This is the lower of two horizontal beams along which a lifting mast travels; 15 a year. It is welded between two uprights, each 108 mm wide, with centres 3056 mm apart. Measure x from the left upright's centre and heights from the beam's middle.

- Front: a steel pad 6.5 mm thick carries a profile rail, centred at x = 1580 and height 0. Its 41 M6 screws, 60 mm apart, reach 5.5 mm into the beam.
- Back: a toothed rack on nine M6 screws, 250 mm apart from x = 452, at height +57.
- Underside: sensor brackets at x = 412, 1015, 1995 and 2773, each on two M5 screws 20 mm apart, 13 mm behind the front face; earth screws M6 at x = 200 and 2900.

At worst the mast puts its whole 5.3 kN weight on this beam, and pushes it back with 2.5 kN, anywhere along the rail. Damp hall.

The beam is loaded downwards and backwards at once, so I want a closed section: S235 tube, 152.4 mm high and 108 mm deep with a 5 mm wall, sawn to 2948 mm to fit between the uprights.

I check it with the mast at mid-span and the ends free to turn, which is worse than welded. The weight gives 3.9 kN m over 104 cm³, or 37.5 N/mm². The push gives 1.84 kN m over 86.5 cm³, or 21.3 N/mm². Together that is 59 N/mm².

Everything screws into the wall, because no nut can be reached inside. The 5 mm wall gives an M6 screw five turns, and the rail's screws also hold in the pad. At 152.4 mm high, the back still has flat metal for the rack's screws at +57. The rail holes are drilled and tapped after the frame is welded, so that welding can't pull them out of line.

The model, in CadQuery:

```python
"""Lower beam. y runs to the back from the uprights' front faces, which stand 5 mm before the beam's."""

import math
import cadquery as cq

RAIL_LENGTH = 2460
RAIL_PITCH = 60
RAIL_HOLES = [RAIL_PITCH * (k + 0.5) - RAIL_LENGTH / 2 for k in range(RAIL_LENGTH // RAIL_PITCH)]
TUBE_W, TUBE_H, TUBE_INNER_R = 107.95, 152.4, 4
BEAM_WALL = 5
FRAME_SPAN = 3056
LOWER_RAIL_Z = 1018
TRAVEL_RAIL_X = 1580
BEAM_LENGTH, BEAM_Y = FRAME_SPAN - TUBE_W, 5
BEAM_MIDDLE = BEAM_Y + TUBE_W / 2
BEAM_BACK = BEAM_Y + TUBE_W
EARTH_XS = (200, 2900)
SENSOR_XS = (412, 1015, 1995, 2773)
SENSOR_HOLES = [(28, -10), (28, 10)]
SENSOR_SETBACK = -10
MODULE = 3
RACK_PITCH_Z, RACK_SCREW_DROP = 1108, 33
RACK_HOLES = [250 * k for k in range(-4, 5)]
MAST_X = 2225
RACK_X = MAST_X - 82 * math.pi * MODULE


def rounded_bar(plane, width, height, length, r):
    return plane.rect(width, height).extrude(length).edges("|X").fillet(r)


def box_tube(plane, width, height, wall, length, inner_r=TUBE_INNER_R):
    outer = rounded_bar(plane, width, height, length, inner_r + wall)
    inner = rounded_bar(plane, width - 2 * wall, height - 2 * wall, length, inner_r)
    return outer.cut(inner)


def rail_beam():
    """A beam between the uprights, tapped through its pad for a travel rail."""
    start = cq.Workplane("YZ", origin=(TUBE_W / 2, BEAM_MIDDLE, 0))
    tube = box_tube(start, TUBE_W, TUBE_H, BEAM_WALL, BEAM_LENGTH)
    rail_holes = (
        cq.Workplane("XZ", origin=(0, BEAM_Y, 0))
        .pushPoints([(TRAVEL_RAIL_X + x, 0) for x in RAIL_HOLES])
        .circle(6 / 2)
        .extrude(-BEAM_WALL)
    )
    return tube.cut(rail_holes)


earth_holes = (
    cq.Workplane("XY", origin=(0, 0, -TUBE_H / 2))
    .pushPoints([(x, BEAM_MIDDLE) for x in EARTH_XS])
    .circle(6 / 2)
    .extrude(BEAM_WALL)
)
rack_holes = (
    cq.Workplane("XZ", origin=(0, BEAM_BACK, 0))
    .pushPoints([(RACK_X + x, RACK_PITCH_Z - RACK_SCREW_DROP - LOWER_RAIL_Z) for x in RACK_HOLES])
    .circle(6 / 2)
    .extrude(BEAM_WALL)
)
sensor_holes = (
    cq.Workplane("XY", origin=(0, 0, -TUBE_H / 2))
    .pushPoints([(at + x, SENSOR_SETBACK + y) for at in SENSOR_XS for y, x in SENSOR_HOLES])
    .circle(5 / 2)
    .extrude(BEAM_WALL)
)

result = rail_beam().cut(earth_holes).cut(rack_holes).cut(sensor_holes)
```
